This is the middle body of a small servo motor. It holds the stator, carries its heat away and joins two end shields. Lengths run from its front end; angles are seen from the rear, from horizontal.

1. Length between the shields: 110 mm.
2. The stator is a steel ring, 64.09 mm across, lying from 13.5 to 75.5 mm. It must stay tight at 100 °C and pass on 74 W and 11.7 Nm.
3. One groove in the stator's back, 3.1 mm wide and 0.7 mm deep, faces 180 degrees. Two 3 mm pins at 30 and 65 mm must reach into it.
4. Shield spigots: 63.97 mm in front, 62.97 mm behind, each with an O-ring.
5. Four M4 tie bolts pass on a 72 mm circle, at 59 degrees and every 90 from there. A 4 mm dowel sits 6 mm deep in each end at 31 degrees.
6. A 4 mm hex key must run along each corner, 26.5 mm from the middle both ways.
7. Outside: within 72 mm square.
8. 10,000 a year.

The section is the same from end to end, so I extrude it in 6063-T6 and saw it. The tie-bolt holes, 4.5 mm, come with the extrusion. The outside is 72 mm square, which leaves 4 mm of wall beside the stator. The corners step in to 24 mm, 2.5 mm from the key's axis; the key needs 2.3 mm.

The bore is extruded at 62 mm and turned to 64 mm as far as 75.5 mm, then 63 mm. The step between them stops the stator at its depth. The stator is 0.09 mm oversize. Heating by 80 K takes away 64 × 11.5e-6 × 80 = 0.06 mm, so some grip is left. The two cross holes are 2.98 mm, a press fit for the pins that lock the stator against turning.

Both mouths open by 0.35 mm a side over 0.9 mm, so that the O-rings slide in uncut. The dowel holes are 3.99 mm and 7 mm deep.

CAD program (CadQuery, mm):

```python
"""Housing. Its front end lies at z = 0; FRONT_JOINT, REAR_JOINT, KEY_PINS_AT and STACK_AT count from the motor's flange face, 23 mm further forward."""

import math
import cadquery as cq

HALF = 36
EDGE_R, ROOT_R = 2, 1.5
HOUSING_STEP = 24
FRONT_JOINT = 23
REAR_JOINT = 133
TIE_CIRCLE = 72
TIE_ANGLE = 59
TIE_HOLE = 4.5
DOWEL_ANGLE = 31
DOWEL_D = 4
DOWEL_DEPTHS = (5.5, 7)
EDGE_BREAK = 0.3
STATOR_SEAT, REAR_SEAT = 64, 63
KEY_PIN_D = 3
KEY_PIN_TIGHT = 0.02
KEY_PIN_R = 31.45
KEY_PINS_AT = (53, 88)
STACK = 62
STACK_AT = 36.5
K5 = 0.01


def polar(r, angle):
    return r * math.cos(math.radians(angle)), r * math.sin(math.radians(angle))


def lean(height, degrees):
    return height * math.tan(math.radians(degrees))


TIE_HOLES = [polar(TIE_CIRCLE / 2, TIE_ANGLE + 90 * k) for k in range(4)]
DOWEL = polar(TIE_CIRCLE / 2, DOWEL_ANGLE)


def revolved(points):
    """A closed (radius, z) outline revolved about z."""
    return cq.Workplane("XZ").polyline(points).close().revolve(360, (0, 0, 0), (0, 1, 0))


def stepped_square(half, step, height):
    """The body: a square whose corners are stepped in to clear the hex key."""
    return (
        cq.Workplane("XY")
        .rect(2 * half, 2 * step)
        .extrude(height)
        .union(cq.Workplane("XY").rect(2 * step, 2 * half).extrude(height))
        .edges("|Z")
        .filter(lambda e: max(abs(e.Center().x), abs(e.Center().y)) < step + 1)
        .fillet(ROOT_R)
        .edges("|Z and (<X or >X or <Y or >Y)")
        .fillet(EDGE_R)
    )


def drilled(d, depth, point=140):
    """What a drill takes, from z = 0 down."""
    return revolved([(0, 0), (d / 2, 0), (d / 2, -depth), (0, -depth - lean(d / 2, 90 - point / 2))])


HOUSING = REAR_JOINT - FRONT_JOINT
STATOR_STOP = STACK_AT + STACK - FRONT_JOINT
SEAL_LEAD = (0.35, 0.9)  # lead-in for the O-rings

front, rear = STATOR_SEAT / 2, REAR_SEAT / 2
bore = revolved([(0, 0), (front + SEAL_LEAD[0], 0), (front, SEAL_LEAD[1]), (front, STATOR_STOP), (rear, STATOR_STOP),
                 (rear, HOUSING - SEAL_LEAD[1]), (rear + SEAL_LEAD[0], HOUSING), (0, HOUSING)])
tie_holes = cq.Workplane("XY").pushPoints(TIE_HOLES).circle(TIE_HOLE / 2).extrude(HOUSING)
dowel_hole = drilled(DOWEL_D - K5, DOWEL_DEPTHS[1], 118)
key_pin_holes = (
    cq.Workplane("YZ", origin=(-HALF, 0, 0))
    .pushPoints([(0, z - FRONT_JOINT) for z in KEY_PINS_AT])
    .circle((KEY_PIN_D - KEY_PIN_TIGHT) / 2)
    .extrude(HALF - KEY_PIN_R)
)

result = (
    stepped_square(HALF, HOUSING_STEP, HOUSING)
    .faces("<Z or >Z")
    .edges()
    .chamfer(EDGE_BREAK)
    .cut(bore)
    .cut(tie_holes)
    .cut(dowel_hole.rotate((0, 0, 0), (1, 0, 0), 180).translate((*DOWEL, 0)))
    .cut(dowel_hole.translate((*DOWEL, HOUSING)))
    .cut(key_pin_holes)
)
```
